The wall of panels in front of a medical gantry has a large round opening. A ring of 25 mm square tube backs the opening's edge. Below it a cross member is needed, to tie the ring to the frame and back the panels near the floor.

- It spans between two posts, 2,540 mm apart face to face.
- The ring's lowest point is 165 mm above the floor and rests on it at mid-span.
- The panels' rear faces lie in one plane and are bonded to it.
- Two uprights from the machine's base stand 420 mm to each side of the middle. Their front faces are 25 mm behind the panels.
- A person leaning on the panel pushes with 100 N anywhere; movement here must stay under 0.5 mm.
- It is fitted on site. 400 a year.

The depth is given: 25 mm between the panels and the uprights. Only height and wall are free.

I use rectangular steel tube, 25 × 50 mm with a 2 mm wall, 50 mm upright. The tall face gives the adhesive a broad strip and places the tube at 115 to 165 mm above the floor, right under the ring.

Across its thin direction the tube, with its round corners, has 28,100 mm⁴. A push of 100 N midway between the uprights, 840 mm apart, bends it 0.21 mm as a simple beam. The outer spans are 850 mm, so they behave alike. Without the two uprights, the full 2,540 mm would move about 28 times as far, 5.8 mm.

Mild steel tube is sawn square to 2,540 mm and welded on site to posts, uprights and ring, then primed. It needs no holes.

The part in OpenSCAD (millimetres):

```openscad
// Fascia sill. Drawn on end: z runs along the tube from one post's face to the other's, x is its depth behind the panels, y its height.

$fn = 96;

FRAME_W = 60;
FRAME_X = [1300, 1940];
FRAME_RING_BOX = 25;
SILL_HIGH = 50;
SHEET_T = 2;

FRAME_HALF = FRAME_X[0] - FRAME_W / 2;
width = FRAME_RING_BOX;
height = SILL_HIGH;
wall = SHEET_T;
length = 2 * FRAME_HALF;

module rectangle_rounded(width, height, r) {
    offset(r = r)
        square([width - 2 * r, height - 2 * r], center = true);
}

linear_extrude(height = length)
    difference() {
        rectangle_rounded(width, height, 2 * wall);
        rectangle_rounded(width - 2 * wall, height - 2 * wall, wall);
    }
```
